Where a multicopter's leg meets the ground, a strut stands on a skid, and this part joins them. The skid's axis is the datum. It is a 12 mm tube, 470 mm long, lying level 7.5 mm above the floor, and it wears out, so it must be replaceable.

The strut is a tube of 20 mm outside diameter with a 1.5 mm wall. It leans 22 degrees inward, square to the skid, and its lower end is 17 mm from the skid's axis. On its inner side it has a 3.2 mm hole, 11 mm above that end. It will be glued to this part and secured there.

The landing load is 177 N upward. At worst it arrives at one end of the skid, 235 mm away. Grass, grit and water are normal. Make 600 a year.

The strut is permanent and the skid is not, so one joint is glued and the other clamped. A spigot 16.8 mm in diameter and 22 mm long goes up into the strut with 0.1 mm a side for epoxy, and a side thread takes a locking screw. A shoulder carries the strut's end, so the push along the strut doesn't rely on the glue.

The worst case is a landing on the skid's end: 177 N × 235 mm = 42 N m. The spigot has a 10 mm bore and a section modulus of 407 mm³, so it sees about 102 MPa.

The skid runs through a barrel 46 mm long. A 1.5 mm slit on the inner side is closed by two screws from above, 32 mm apart, clear of the strut. The barrel is 14.6 mm in diameter, which just clears the floor, so it will touch when the skid bends.

It is milled from 7075-T6 billet, for the flexing jaws, and anodised.

The part in OpenSCAD (millimetres):

```openscad
// Skid tee. The skid runs along y, the strut up z.

$fn = 96;
eps = 0.01;

M3 = 3;
M3_CLEAR = 3.2;
CLAMP_PLAY = 0.05;  // a side, in slit clamps
BOND_GAP = 0.1;  // a side, for epoxy
ROD_SLIT = 1.5;  // in the skid's clamp: it stays open until the thinnest tube is gripped
LEAD_IN = 0.4;
STRUT_D = 20;
STRUT_FROM = 17;
STRUT_WALL = 1.5;
ROD_D = 12;
TEE_L = 46;
TEE_BARREL_D = 14.6;
TEE_TOP = 9;
TEE_SHOULDER = 4;
TEE_BLEND = 5;
TEE_LUG = 14;
TEE_LUG_UNDER = 1.5;
TEE_SLIT_Z = 3.5;
TEE_SCREW_X = 10.5;
TEE_SCREW_Y = 16;
SPIGOT_L = 22;
SPIGOT_BORE = 10;
BOTH = [1, -1];

function polar(r, angle) = [r * cos(angle), r * sin(angle)];

// A hole down from the origin, open at the top.
module bore(d, depth) {
    translate([0, 0, -depth])
        cylinder(d = d, h = depth + eps);
}

// Seen along the skid: the barrel, the seat for the strut's boss and the pinch lug on the inner side.
module tee_section() {
    blend_y = -TEE_LUG_UNDER - TEE_BLEND;
    blend_x = -sqrt(pow(TEE_BARREL_D / 2 + TEE_BLEND, 2) - pow(blend_y, 2));

    circle(d = TEE_BARREL_D);
    polygon([
        [-TEE_LUG, -TEE_LUG_UNDER],
        [0, -TEE_LUG_UNDER],
        polar(TEE_BARREL_D / 2, -30),
        [STRUT_D / 2, TEE_SHOULDER],
        [STRUT_D / 2, TEE_TOP],
        [-TEE_LUG, TEE_TOP]
    ]);
    // The blend between the barrel and the lug's underside.
    difference() {
        polygon([[blend_x, blend_y], [0, 0], [blend_x, 0]]);
        translate([blend_x, blend_y])
            circle(r = TEE_BLEND);
    }
}

// The strut's boss, with the spigot that goes into the strut.
module strut_seat() {
    boss_r = STRUT_D / 2 - CLAMP_PLAY;
    spigot_r = STRUT_D / 2 - STRUT_WALL - BOND_GAP;
    top = STRUT_FROM + SPIGOT_L;

    rotate_extrude()
        polygon([
            [0, TEE_TOP - eps],
            [boss_r, TEE_TOP - eps],
            [boss_r, STRUT_FROM],
            [spigot_r, STRUT_FROM],
            [spigot_r, top - LEAD_IN],
            [spigot_r - LEAD_IN, top],
            [0, top]
        ]);
}

// The skid's bore, with a lead-in at the +y end.
module rod_bore() {
    d = ROD_D + 2 * CLAMP_PLAY;

    translate([0, TEE_L / 2, 0])
        rotate([-90, 0, 0]) {
            bore(d, TEE_L + eps);
            translate([0, 0, -LEAD_IN - eps])
                cylinder(r1 = d / 2 - eps, r2 = d / 2 + LEAD_IN + eps, h = LEAD_IN + 2 * eps);
        }
}

module tee() {
    difference() {
        union() {
            rotate([90, 0, 0])
                linear_extrude(height = TEE_L, center = true)
                    tee_section();
            strut_seat();
        }

        translate([0, 0, STRUT_FROM + SPIGOT_L])
            bore(SPIGOT_BORE, SPIGOT_L);
        rod_bore();

        translate([-TEE_LUG - eps, -TEE_L / 2 - eps, TEE_SLIT_Z - ROD_SLIT / 2])
            cube([TEE_LUG + eps, TEE_L + 2 * eps, ROD_SLIT]);

        for (j = BOTH)
            translate([-TEE_SCREW_X, j * TEE_SCREW_Y, TEE_TOP]) {
                bore(M3, TEE_BARREL_D);
                bore(M3_CLEAR, TEE_TOP - TEE_SLIT_Z);
            }

        translate([-STRUT_D / 2, 0, STRUT_FROM + SPIGOT_L / 2])
            rotate([0, -90, 0])
                bore(M3, STRUT_D / 2);
    }
}

tee();
```
